Please design the nose cover of a pool robot, 30,000 a year, for sun and chlorinated water. It closes the front above the brush and passes handle load to the hull: 160 N upward a side.

Datum: x from the middle, y rearward, z up; front axle at y 76, z 76.

- Hull walls: inner faces x ±149; 3.5 mm screws enter at (y 40, z 114) and (66, 126).
- Handle shell: 3.5 mm screws at (104, 164.6), seats' inner faces x ±149.
- Cross wall at y 77: slots x 141 to 145, z 100 to 163, for your load path.
- Hull notches, 21.4 wide about (116.9, 90.9), open upward: fill them to z 141 above the sealed box's 21 mm boss.
- Hull roof: front edge y 43.1, z 96.7 to 99.7; continue it forward over the brush, radius 48 about (41.2, 46.4).
- Ranger: 16 mm barrel, 19.2 mm flange, facing forward at (43, 115), 38° beam.
- Handle slot above: 189 × 27 at y 43.5; leave finger room.
- Two foam floats glued behind, x ±82.

The hood must be a skin, a bracket and a seal at once, so one ASA injection moulding does all three; ASA keeps its gloss in the sun.

The face is a 3 mm wall curved at radius 66 about the front axle. It is drawn forward, along the ranger's cone, which opens at 19° a side from 20 mm and so leaves the 38° beam free. A shelf behind the face continues the hull's roof over the brush.

Two arms run back through the slots in the cross wall. They are about 4 mm thick at the face and taper to 3.3 at the shell's screws, for draft. Bosses 8.8 mm across reach out from them to the hull walls and shell seats, so the screws clamp solid plastic and don't bend the walls. A cored stopper on each arm fills the hull's notch and straddles the 21 mm boss with 0.2 mm of play.

The finger scoop is about 192 mm wide at its mouth, a little more than the handle slot, with corners of 13 mm. Side slides form the arms' outer faces.

The model, in build123d:

```python
"""Brush hood."""

from functools import cache
from math import acos, atan2, cos, degrees, hypot, radians, sin, tan
from build123d import *

WALL, DRAFT, FINE_DRAFT, GAP = 3, 1, 0.6, 0.3
COVE, RIB_COVE = 1.5, 1.2  # radii in the corners between walls, and at the roots of ribs and thin walls
UP = (0, 0, 1)
OUT = (1, 0, 0)
IN = (-1, 0, 0)
BACK = (0, 1, 0)


def lean(length, angle=FINE_DRAFT):
    return length * tan(radians(angle))


def polar(centre, radius, angle):
    return centre[0] + radius * cos(radians(angle)), centre[1] + radius * sin(radians(angle))


FRONT_AXLE = (76, 76)
MODULE = 1.5
PINION_Z = 21
BRIDGE_Z = 37
MOTOR_ANGLE = 20
MOTOR_AXIS = polar(FRONT_AXLE, MODULE * (BRIDGE_Z + PINION_Z) / 2, MOTOR_ANGLE)
HULL_X = 152
RIM_BEAD = (1.35, 0.9)
TUNNEL_AXIS = (43.1, 44.2)
TUNNEL_R = 52.5
ROOF_Z = TUNNEL_AXIS[1] + TUNNEL_R + WALL / 2
NOTCH = 21.4
NOTCH_TOP = 141
SEAM = 0.12
SHOULDER_Z, SHOULDER_ANGLE, BAND_DEPTH = 198, 11, 50
SLOPE = tan(radians(SHOULDER_ANGLE))
BAND = [(BAND_DEPTH, 156.6, 2, 416.2, 58, 16, 373), (6.5, 155.8, 16.5, 415.3, 55, 16, 372.5)]  # depth, half width, front, rear, corner radii, start of the rear facet
BROW = [BAND[1], (1, 153.4, 20, 412.9, 52, 15, 371.7), (-1.5, 150.2, 26, 409.6, 48, 14, 371)]  # likewise: its rounded upper edge
GRIP_Y = 43.5
GRIP = (189, 27)
GRIP_DEPTH = 9
PLUG_AT = (104, 164.6)
PLUG_CUP_X = 149
HOOD_R, HOOD_LIP, HOOD_TOP, HOOD_X, FRONT_WALL_TOP = 66, 167, 116.5, 148.2, (43.5, 157)
CONE_Z, CONE_Y, CONE_D, CONE_ANGLE = 115, 43, 20, 19
SCOOP = [(38, 97.5, 137), (GRIP_Y + GRIP[1] / 2, 93, 144.5)]  # y, half width, floor
SCOOP_CORNER = 13
SCOOP_EDGE = 4
ARM_X = (140.6, 144.8)
ARM_COVE = 1.1
HOOD_SCREWS = [(40, 114), (66, 126)]
SOCKET_BARREL = 16
SEAL_BOSS = 21
PILOT = {2.9: 2.4, 3.5: 2.9, 4.2: 3.4}  # at the mouth of the cored hole


def pin(at, way, d, length, draft=FINE_DRAFT):
    """A boss or a cored hole, d across at its root and narrowing along its way."""
    root = Plane(at, z_dir=way)
    return Solid.make_cone(d / 2, d / 2 - lean(length, draft), length, root) if draft else Solid.make_cylinder(d / 2, length, root)


def rib(at, size, height, way=UP, draft=FINE_DRAFT):
    """A drafted block, with that size at its root."""
    root = Plane(at, x_dir=BACK if way[0] else OUT, z_dir=way)
    tip = [side - 2 * lean(height, draft) for side in size]
    return Solid.make_loft([Wire.make_rect(*size, root), Wire.make_rect(*tip, root.offset(height))], True)


def across(profile, x0, x1):
    """A side profile, drawn in y and z, carried from x0 to x1."""
    return Solid.extrude((Plane.YZ.offset(x0) * profile).face(), (x1 - x0, 0, 0))


def outline(*corners):
    return Face(Wire.make_polygon(corners))


def plan(half, front, rear, r_front, r_rear=None, facet=None, z=0, slope=0, inset=0):
    """A plan view with round corners, on a plane that passes z at y = 0 and falls rearward by slope; the rear corners may be cut at 45 degrees from y = facet on."""
    stretch, r_rear = hypot(1, slope), r_rear or r_front
    x, y = half - r_rear, rear * stretch - r_rear
    corner = [(x, facet * stretch), (x - y + facet * stretch, y)] if facet else [(x, y)]
    right = [((half - r_front, front * stretch + r_front), r_front), *((centre, r_rear) for centre in corner)]
    return Plane((0, 0, z), x_dir=OUT, z_dir=(0, slope, 1)) * wrap(right + [((-x, y), r) for (x, y), r in right[::-1]], inset)


def wrap(circles, inset=0):
    """The face that a band encloses when it is laid round circles, listed anticlockwise."""
    circles = [(centre, r - inset) for centre, r in circles]
    normals = [degrees(atan2(q[1] - p[1], q[0] - p[0]) - acos((r - s) / hypot(q[0] - p[0], q[1] - p[1]))) for (p, r), (q, s) in zip(circles, circles[1:] + circles[:1])]
    edges = []
    for k, (centre, r) in enumerate(circles):
        start, end = normals[k - 1], normals[k]
        edges.append(Edge.make_three_point_arc(*(polar(centre, r, start + share * ((end - start) % 360)) for share in (0, 0.5, 1))))
        edges.append(Edge.make_line(polar(centre, r, end), polar(*circles[(k + 1) % len(circles)], end)))
    return Face(Wire(edges))


def tiers(*faces):
    """A solid with straight flanks from each outline to the next."""
    return Solid.make_loft([face.outer_wire() for face in faces], True)


def drafted(section, z0, z1, draft=FINE_DRAFT):
    """section(z, inset) gives an outline; the solid narrows from z0 to z1."""
    return tiers(section(z0, 0), section(z1, lean(abs(z1 - z0), draft)))


def shoulder(y, depth=0):
    return SHOULDER_Z - depth - SLOPE * y


def above_shoulder(depth):
    return across(outline((-50, shoulder(-50, depth)), (450, shoulder(450, depth)), (450, 300), (-50, 300)), -250, 250)


def twins(shapes):
    """Features of the right side, and their mirror images on the left."""
    return [*shapes, *(shape.mirror(Plane.YZ) for shape in shapes)]


def inside_corners(part):
    """The edges along which two faces meet in a sharp hollow."""
    normals, corners = {}, ShapeList()
    for face in part.faces():
        for edge in face.edges():
            normal = face.normal_at(edge @ 0.5)
            if normals.setdefault(edge, normal).cross(normal).dot(edge % 0.5) > 0.5:
                corners.append(edge)
    return corners


def blunted(room, axis, end, radius=COVE):
    """A cutter with its first (0) or last (-1) face along that axis rounded off, so that it leaves a cove."""
    return room.fillet(radius, room.faces().sort_by(axis)[end].edges())


@cache
def band(inset=0):
    """The sloping frame that runs round the robot and ends in the handle."""
    section = lambda depth, *row, sink, step: plan(*row, z=SHOULDER_Z - depth - sink, slope=SLOPE, inset=step)
    wall = [section(*row, sink=sink, step=inset) for row, sink in zip(BAND, (bool(inset), 0.3 * inset))]
    brow = [section(*row, sink=sink * inset, step=step * inset) for row, sink, step in zip(BROW, (0.3, 0.7, 1), (1, 0.75, 0.4))]
    return tiers(*wall) + Solid.make_loft([face.outer_wire() for face in brow])


def hull_inside(z):
    """Half the width between the hull's walls, which are thickest where the mould parts."""
    return HULL_X - WALL - 0.1 + lean(z - ROOF_Z, DRAFT / 2 + 0.05)


def cheek_inside(z):
    return hull_inside(ROOF_Z + abs(z - ROOF_Z))


def notch(inset=0):
    """The side profile of the opening into which the sealed box's boss drops."""
    return wrap([(MOTOR_AXIS, NOTCH / 2), ((MOTOR_AXIS[0], 160), NOTCH / 2 + 0.8)], inset)


def behind_hood(depth):
    """The side profile of all that lies behind the hood's face, by at least that depth."""
    lip, top = (polar(FRONT_AXLE, HOOD_R - depth, angle) for angle in (HOOD_LIP, HOOD_TOP - depth * 0.5))
    with BuildSketch() as side:
        with BuildLine():
            RadiusArc(lip, top, HOOD_R - depth)
            Polyline(top, (FRONT_WALL_TOP[0] + depth, FRONT_WALL_TOP[1]), (FRONT_WALL_TOP[0] + depth, 230), (200, 230), (200, 40), (lip[0], 40), lip)
        make_face()
        fillet(side.vertices().sort_by_distance((*top, 0))[0], COVE + depth)
    return side.sketch


def scoop(inset):
    """The finger recess behind the handle; a negative inset gives the outside of its wall."""
    ends = [(SCOOP[0][0], *SCOOP[0][1:]), (SCOOP[1][0] - inset, *SCOOP[1][1:])]
    return blunted(tiers(*(Plane.XZ.offset(-y) * plan(half, floor, 240, SCOOP_CORNER, inset=inset) for y, half, floor in ends)), Axis.Y, -1, SCOOP_EDGE - inset)


def sensor_cone(grow):
    return Pos(0, CONE_Y + grow, CONE_Z) * Rot(90, 0, 0) * Solid.make_cone(CONE_D / 2 + grow * 0.7, CONE_D / 2 + grow * 0.7 + lean(40, CONE_ANGLE), 40)


ARM_TOP = [(PLUG_AT[0] - 8, PLUG_AT[1] + 5), (44, 152)]


@cache
def make_hood():
    lip = polar(FRONT_AXLE, HOOD_R, HOOD_LIP)
    with BuildPart() as hood:
        add(across(behind_hood(0), -HOOD_X, HOOD_X))
        add(twins([across(behind_hood(0) & outline((0, 141), (60, 141), (60, 170), (0, 170)), HOOD_X, HULL_X - GAP)]))
        add(across(behind_hood(WALL), -160, 160), mode=Mode.SUBTRACT)
        add(across(outline((0, 141), (60, 141), (60, 160), (0, 160)), -160, 160) - band(WALL + GAP), mode=Mode.SUBTRACT)  # its upper corners follow the handle's
        add([across(outline((0, 0), (60, 0), (60, lip[1] - 1.2), (0, lip[1])), -160, 160), across(outline((0, FRONT_WALL_TOP[1] - 2), (60, FRONT_WALL_TOP[1]), (60, 240), (0, 240)), -160, 160)], mode=Mode.SUBTRACT)
        # a shelf carries the hull's roof on to the lip; arms reach back to the shell's side screws and hold the sealed box down
        shelf = across(outline((5, ROOF_Z - 1.7), (TUNNEL_AXIS[0] - GAP, ROOF_Z - 1.2), (TUNNEL_AXIS[0] - GAP, ROOF_Z + 1.1), (5, ROOF_Z + 1.6)), -HOOD_X, HOOD_X)
        stop_z, end_y = MOTOR_AXIS[1] + 5.5, MOTOR_AXIS[0] + NOTCH / 2 + 1.4
        arm = across(outline((5, ROOF_Z), (TUNNEL_AXIS[0] - 2, ROOF_Z + 0.5), (TUNNEL_AXIS[0] - 1, ROOF_Z + 2), (end_y - NOTCH - 4, ROOF_Z + 2), (end_y - NOTCH - 3, stop_z), (end_y, stop_z), (end_y, NOTCH_TOP + 1),
                             (PLUG_AT[0] + 6, PLUG_AT[1] + 5), *ARM_TOP, (5, ARM_TOP[1][1])), *ARM_X)
        saddle = pin((HULL_X + 2, *MOTOR_AXIS), IN, SEAL_BOSS + 2 * SEAM + 0.2, 20, 0)
        arm -= [saddle, Solid.extrude(outline((130, 0, 0), (ARM_X[0] - 0.1, 0, 0), (ARM_X[0] - 0.1 + lean(140, 0.55), 140, 0), (130, 140, 0)), (0, 0, 200))]
        inside = across(behind_hood(WALL / 2), -160, 160)
        add(shelf & inside)
        fillet(inside_corners(hood.part).filter_by_position(Axis.Z, ROOF_Z - WALL, ROOF_Z + WALL), RIB_COVE)
        add([part & inside for part in (*twins([arm]), scoop(-WALL) - above_shoulder(GRIP_DEPTH + GAP), sensor_cone(WALL))])
        root = ARM_X[1] - 1
        # a stopper on each arm fills the hull's notch over the box's boss
        bung = lambda x, inset: Plane.YZ.offset(x) * (notch(SEAM - 0.07 + inset) & outline((0, stop_z), (200, stop_z), (200, NOTCH_TOP - inset), (0, NOTCH_TOP - inset))).face()
        stopper = drafted(bung, root, HULL_X + RIM_BEAD[0] - 0.2, 0.55) - saddle
        low = MOTOR_AXIS[1] + SEAL_BOSS / 2 + 2.4
        pocket = rib((HULL_X + 2, MOTOR_AXIS[0], (low + NOTCH_TOP - 2.2) / 2), (NOTCH - 4.2, NOTCH_TOP - 2.2 - low), HULL_X + 2 - ARM_X[1], IN)
        add(twins([pin((root, *at), OUT, 8.8, cheek_inside(at[1] - 4.4) - root) for at in HOOD_SCREWS] + [pin((root, *PLUG_AT), OUT, 8.8, PLUG_CUP_X - root), stopper]))
        holes = twins([pin((HULL_X - 2, *at), IN, PILOT[3.5], 11) for at in (*HOOD_SCREWS, PLUG_AT)] + [pocket])
        add(holes + [scoop(0), sensor_cone(0), pin((0, CONE_Y, CONE_Z), BACK, SOCKET_BARREL + 0.2, WALL, 0)], mode=Mode.SUBTRACT)
        fillet(inside_corners(hood.part).filter_by_position(Axis.X, -ARM_X[0], ARM_X[0]).filter_by_position(Axis.Z, SCOOP[0][2], FRONT_WALL_TOP[1] - 1), RIB_COVE)  # behind the scoop's mouth
        for x in ARM_X:  # at the roots of the arms
            fillet([edge for edge in inside_corners(hood.part) if abs(abs(edge.center().X) - x) < 0.5 and edge.center().Y < SCOOP[1][0] - SCOOP_EDGE and not edge.is_closed], ARM_COVE)
    return hood.part


result = make_hood()
```
